Two hydraulic cylinders tilt a harvester head. Each is pinned at one end to the head's frame and at the other to the fork that carries it. At all four places one side of the 30 mm pin needs a seat in a plate, and we want one part for all of them.

- Frame: the plate is 10 mm thick. The cylinder's eye begins 51 mm outside the plate's inner face, which must stay flush.
- Fork: the plate is 15 mm thick and its inner face lies 26 mm from the eye. The seat may stand out up to 15 mm beyond the plate.
- The eye must not wander sideways by more than about 1 mm.
- Load: up to 33 kN across the pin, reversing.
- 240 a year.

The frame decides the length. From the plate's inner face to the eye is 51 mm, so a 50 mm boss starts flush and stops 1 mm short of the eye, which it then guides. In the fork the same boss again starts 1 mm from the eye and stands 10 mm out of the plate, within the room allowed.

Over that length 33 kN gives 33,000 / (30 x 50) = 22 MPa on the pin, against 110 MPa in the 10 mm plate by itself.

It is a plain sleeve 55 mm in diameter, turned from S355 so that it can be welded into its plate. The wall of 12.5 mm leaves metal to ream the bore to size after the weld has shrunk. Both ends are alike, with 1 mm chamfers, so it can't go in the wrong way round.

The part in CadQuery (millimetres):

```python
"""Crank boss."""

import cadquery as cq

CRANK_PIN = 30
BOSS_L = 50

outside = 55
bore = CRANK_PIN
length = BOSS_L
edge = 1

result = (
    cq.Workplane("XY")
    .circle(outside / 2)
    .circle(bore / 2)
    .extrude(length)
    .faces("<Z or >Z")
    .edges()
    .chamfer(edge)
)
```
